Each paw of a plush pull-along dog rolls on a ball. This part carries the ball's load into the soft leg. Heights are above the floor, under the ball's centre.

- Ball: 18 mm, centre at 9.
- Two rollers above it, 4 mm across and 3 wide, centred 6.31 in front and behind at 18.01. Their 1.5 mm axles lie across the dog and are 6.6 long. Rollers go in from below.
- Sole: 1 mm cloth from 10 to 11, with a 21 mm hole.
- A separate ABS retaining ring comes up from below. It offers a flat step at 8, from 18.6 to 20.9 mm across.
- Load: up to 50 N upward, with the paw tipped by up to 20° forward or back; 90 N downward in a pull test.
- Even torn out, it must not fit a 31.7 mm gauge.
- Room: 33 mm across at the sole, up to 35 high.

Production is 400,000 a year.

Ball, rollers, cloth and ring all meet here, so I make it one ABS injection moulding.

A barrel, 20.8 mm outside and 18.6 mm inside, comes out through the sole and gives the ball 0.3 mm of play all round. Inside the leg a 32 mm flange lies on the cloth. It is wider than the gauge and has twelve 1.6 mm holes, so that it can be sewn on: 90 N comes to 7.5 N a hole.

Under the roof two 1.3 mm cheeks stand 3.4 mm apart. Slots open at the bottom take the axles, and the ball then keeps the rollers up. With the paw tipped by 20°, one roller takes 50 x sin 55° / sin 70° = 44 N, which is 11 MPa in each slot.

The barrel ends at 8 mm in a ridge 0.4 mm high. Ultrasound melts it into the ring, so no screw or glue is needed. Rounded corners at the roof ease the load into the barrel.

The part in build123d (millimetres):

```python
"""Paw socket. Its flange is sewn on the sole inside the leg, and its barrel comes out through the sole. Two cheeks under the roof carry the rollers."""

import math
from build123d import *

SOLE_Z = 11
DIRECTOR = 0.4
BALL_D = 18
BALL_PLAY = 0.3
BARREL_D, BARREL_Z, ROOF, ROOF_R = 20.8, 8, 1.4, 0.6
FLANGE_D, FLANGE_T, FLANGE_STITCHES = 32, 1.5, 12  # too wide for the small-parts cylinder of EN 71-1
ROLLER_D, ROLLER_W, ROLLER_ANGLE, AXLE_D, AXLE_PLAY, CHEEK_T = 4, 3, 35, 1.5, 0.2, 1.3
ROLLER_Y = (BALL_D + ROLLER_D) / 2 * math.sin(math.radians(ROLLER_ANGLE))
ROLLER_Z = (BALL_D + ROLLER_D) / 2 * math.cos(math.radians(ROLLER_ANGLE)) + BALL_D / 2
ROOF_Z = ROLLER_Z + ROLLER_D / 2 + 0.4
PIN_DRAFT = 0.5
SEW_HOLE = 1.6


def turned(*points):
    """Revolves the outline (radius, height) about Z."""
    with BuildPart() as body:
        with BuildSketch(Plane.XZ):
            Polygon(*points, align=None)
        revolve(axis=Axis.Z)
    return body.part


seat, barrel, flange, top = BALL_D / 2 + BALL_PLAY, BARREL_D / 2, FLANGE_D / 2, ROOF_Z + ROOF
ridge, cheek = (seat + barrel) / 2, ROLLER_W / 2 + AXLE_PLAY + CHEEK_T / 2
director = [(ridge - 0.3, BARREL_Z), (ridge, BARREL_Z - DIRECTOR), (ridge + 0.3, BARREL_Z)]  # it melts into the ball ring
with BuildPart() as cheeks:
    with BuildSketch(Plane.XY.offset(ROOF_Z)), Locations((cheek, 0), (-cheek, 0)):
        Rectangle(CHEEK_T, 2 * seat)
    extrude(amount=ROLLER_Z - AXLE_D - ROOF_Z, taper=PIN_DRAFT)
    with BuildSketch(Plane.YZ), Locations(*[(side * ROLLER_Y, ROLLER_Z - (AXLE_PLAY + AXLE_D) / 2) for side in (1, -1)]):
        SlotCenterToCenter(AXLE_D, AXLE_D + AXLE_PLAY, rotation=90)
    extrude(amount=seat, both=True, mode=Mode.SUBTRACT)
    with Locations((0, 0, BALL_D / 2)):
        Sphere(seat - 0.05, mode=Mode.SUBTRACT)
with BuildPart() as socket:
    add(turned((0, ROOF_Z), (seat - 0.15, ROOF_Z), (seat, BARREL_Z), *director, (barrel - 0.04, BARREL_Z), (barrel, SOLE_Z),
               (flange, SOLE_Z), (flange, SOLE_Z + FLANGE_T), (barrel + 0.6, SOLE_Z + FLANGE_T), (barrel, SOLE_Z + FLANGE_T + 0.6), (barrel - 0.15, top), (0, top)))
    fillet(socket.edges().group_by(Axis.Z)[-1], ROOF_R + barrel - seat)
    add(cheeks.part)
    fillet(socket.edges().filter_by_position(Axis.Z, ROOF_Z - 0.01, ROOF_Z + 0.01), ROOF_R)
    with PolarLocations(flange - 2.5, FLANGE_STITCHES, start_angle=180 / FLANGE_STITCHES):
        Hole(SEW_HOLE / 2)

result = socket.part
```
